This wheel takes the third reduction of a steering servo: a hardened pinion of 10 teeth, module 0.4 (20°, shift +0.4), drives it at 8.4 mm centres, and at stall it passes 0.43 N m to a hardened pinion fixed on its own axis. That second pinion has 10 teeth of module 0.5 (shift +0.4), turned down to 5.2 mm over the 1.6 mm that enter the wheel. Measured from the wheel's lower face, another gear turns 0.3 mm below and fixed parts begin 1.7 mm above, while an output shaft of 6.4 mm stands 10 mm from the axis; the train runs in grease, and the yearly need is 10,000.

At stall the teeth carry 0.43/0.0064 = 67 N on a narrow face, so the wheel is 16MnCr5, case-hardened like the pinion that drives it.

The centres give 32 teeth: (10+32)×0.4/2 = 8.4. With a profile shift of −0.4 the tips stop at 13.28 mm and pass the output shaft with 0.16 mm to spare. The face is 1.6 mm, which leaves 0.1 under the fixed parts.

The joint to the inner pinion needs care, because both sides are hard and neither will yield to a tight tooth form. The hole therefore has ten straight grooves that grip the pinion's tooth tips only, 0.015 tight on the diameter. They are 0.95 mm wide, slightly wider than the teeth, so the flanks stand clear. If the grip slips, the flanks meet the groove sides and drive. The groove corners are rounded to 0.05 mm to ease the stress there.

The disc is turned, broached, hobbed and then hardened. Hardening can move the hole by 0.01 mm or more, which is most of the grip, so the inner pinion's tips are ground last, after its own hardening, to 0.015 over the hole as measured.

The model, in CadQuery:

```python
"""Third wheel."""

import math
import cadquery as cq

MESH_3 = (0.4, 10, 32)
MESH_4 = (0.5, 10, 30)
PRESSURE_ANGLE, SHIFT, BACKLASH = 20, 0.4, 0.02
WHEEL_3_FACE = 1.6
STUB_3_D = 5.2
STAR_3_HOLE = 4.3
TIP_GRIP, GROOVE_WIDTH, GROOVE_R = 0.015, 0.95, 0.05  # the hardened third wheel grips its pinion's tips only, and its grooves clear the flanks


def polar(radius, angle):
    return radius * math.cos(angle), radius * math.sin(angle)


def wheel_of(mesh):
    return mesh[0], mesh[2], -SHIFT


def tip_d(module, teeth, shift):
    return module * (teeth + 2 + 2 * shift)


def root_d(module, teeth, shift):
    return module * (teeth - 2.5 + 2 * shift)


def half_tooth(r, module, teeth, shift, thinning=BACKLASH):
    """Half the angle that an involute tooth fills at radius r."""
    alpha = math.radians(PRESSURE_ANGLE)
    here = math.acos(min(1, module * teeth / 2 * math.cos(alpha) / r))
    thick = module * (math.pi / 2 + 2 * shift * math.tan(alpha)) - thinning
    return thick / (module * teeth) + math.tan(alpha) - alpha - math.tan(here) + here


def toothed(module, teeth, shift, thinning=BACKLASH):
    """Outline of a spur gear with round roots and a tooth on +X."""
    tip, root = tip_d(module, teeth, shift) / 2, root_d(module, teeth, shift) / 2
    radii = [tip - module * k / 2 for k in (4, 3, 2, 1, 0)]
    halves = [half_tooth(r, module, teeth, shift, thinning) for r in radii]
    pitch = 2 * math.pi / teeth
    gear = cq.Workplane("XY").moveTo(*polar(radii[0], -halves[0]))
    for k in range(teeth):
        rising = [polar(r, k * pitch - h) for r, h in zip(radii, halves)]
        falling = [polar(r, k * pitch + h) for r, h in zip(radii, halves)]
        gear = (
            gear.spline(rising[1:], includeCurrent=True)
            .threePointArc(polar(tip, k * pitch), falling[-1])
            .spline(falling[-2::-1], includeCurrent=True)
            .threePointArc(polar(root, (k + 0.5) * pitch), polar(radii[0], (k + 1) * pitch - halves[0]))
        )
    return gear.close()


def tip_groove():
    """One of the third wheel's straight-sided grooves, with round corners."""
    r = (STUB_3_D - TIP_GRIP) / 2
    half = GROOVE_WIDTH / 2
    corner = math.sqrt(r**2 - half**2)
    return (
        cq.Workplane("XY")
        .moveTo(0, -half)
        .lineTo(corner, -half)
        .threePointArc((r, 0), (corner, half))
        .lineTo(0, half)
        .close()
        .extrude(WHEEL_3_FACE)
        .edges("|Z")
        .edges(">X")
        .fillet(GROOVE_R)
    )


wheel = toothed(*wheel_of(MESH_3)).extrude(WHEEL_3_FACE)
wheel = wheel.faces(">Z").workplane().hole(STAR_3_HOLE)

groove = tip_groove()
for k in range(MESH_4[1]):
    wheel = wheel.cut(groove.rotate((0, 0, 0), (0, 0, 1), k * 360 / MESH_4[1]))

result = wheel
```
